A warehouse robot carries its battery across the body, just behind the drive wheels, and needs a wall that keeps the tyres' dirt off the pack and the electronics behind it, and that guides the pack as it slides in sideways. Measured from the robot's centre on the floor, x to the rear: the tyres reach x = 75.4, lie 208 to 248 from the centre line and rise to 157.6 high at full travel. The 12 kg pack is 132 wide with its front at x = 84, and a bulkhead guides its rear at x = 219. The floor plate's top is 34.35 high; its two slots for the wall, 78 each side of the middle, are 30.24 long and run from x = 79.88 to 84.88. Two lengthwise webs, 115 to 120 out, have openings there only up to 128 high, and the outer covers start 261 out. A buffer bracket on each side, 105 to 111 high and 120 to 203 out, pushes up on the wall's front with up to 1.7 kN. It is welded to the web too, and the buffer under it is centred 20 in front of the wall. 400 a year are needed.

Only 8.6 mm lies between tyres and pack, so the wall is a flat plate: 3.04 mm S235, laser-cut and welded in with its front at x = 80. That leaves 4.6 to the tyre and 1 to the pack. With the bulkhead it forms a channel of 136 for the 132 pack, close enough to steer it and loose enough to slide.

The height follows the neighbours. The middle stops at 122, so the plate passes through the webs' openings in one piece. Outside the webs it slopes up to wings 158 high, from 200 to 256 out, which cover the whole tyre even at the top of its travel. The upper corners are rounded by 6.

The bracket's push runs up the plate edgewise: 1,700 / (83 × 3.04) = 7 MPa on average. But it acts 20 in front of the plate, and this moment of 1,700 × 20 = 34,000 N mm would bend the plate alone with 34,000 / (83 × 3.04² / 6) = 266 MPa, over the 235 at which S235 yields. So the bracket's weld to the web is needed as well: the web takes the moment edgewise, with 34,000 / (4.76 × 38² / 6) = 30 MPa in the strip, 38 wide and 4.76 thick, that stands in front of the pack's opening.

Two 30 mm tabs, 78 each side of the middle, locate the plate in the floor for welding. Sideways the floor's slots suit them. Lengthwise the slots are 5 wide, which lets the plate sit 1.84 too far back, 0.88 into the pack's place. So I ask the floor's designer to narrow them to 3.28, from x = 79.88 to 83.16, before the floor is cut. The 3.04 tabs then have 0.12 of play each way, and the plate stays at least 84 - 83.16 = 0.84 clear of the pack.

The model, in build123d:

```python
"""Battery guard. Keeps what the tyres throw off the pack and the rear drives, and with the rear bulkhead steers the pack home.
Drawn lying down: x runs across the robot from its centre line, y is the height above the ground, and z runs to the rear from the wall's front."""

from build123d import *

DECK_T = 3.04
FLOOR_T = 6.35
CLEARANCE = 28
FLOOR_TOP = CLEARANCE + FLOOR_T
TAB = 30
TAB_H = 5
BULK_TABS = (-78, 78)
GUARD_HALF = 256
GUARD_TOP = 122
GUARD_WING = (200, 158)


def both_ways(half):
    """An outline that is symmetric about its second axis, from its right half."""
    return [*half, *[(-x, y) for x, y in reversed(half)]]


def shape(points, radius=0):
    """A polygon as a sketch of its own, with round corners."""
    with BuildSketch() as s:
        with BuildLine():
            Polyline(*points, close=True)
        make_face()
        if radius:
            fillet(s.vertices(), radius)
    return s.sketch if s.sketch.face().normal_at().Z > 0 else Sketch([-s.sketch.face()])


def window(x0, x1, y0, y1, radius=0, mode=Mode.SUBTRACT):
    """A rectangle between its edges, in the open sketch."""
    with Locations(((x0 + x1) / 2, (y0 + y1) / 2)):
        if radius:
            RectangleRounded(abs(x1 - x0), abs(y1 - y0), radius, mode=mode)
        else:
            Rectangle(abs(x1 - x0), abs(y1 - y0), mode=mode)


def tabs(places):
    for x in places:
        window(x - TAB / 2, x + TAB / 2, FLOOR_TOP - TAB_H, FLOOR_TOP + 1, mode=Mode.ADD)


wing, top = GUARD_WING
with BuildPart() as p:
    with BuildSketch() as s:
        add(shape(both_ways([(GUARD_HALF, FLOOR_TOP), (GUARD_HALF, top), (wing, top), (wing - 20, GUARD_TOP)])))
        fillet(s.vertices().filter_by_position(Axis.Y, GUARD_TOP, top), 6)
        tabs(BULK_TABS)
    extrude(amount=DECK_T)

result = p.part
```
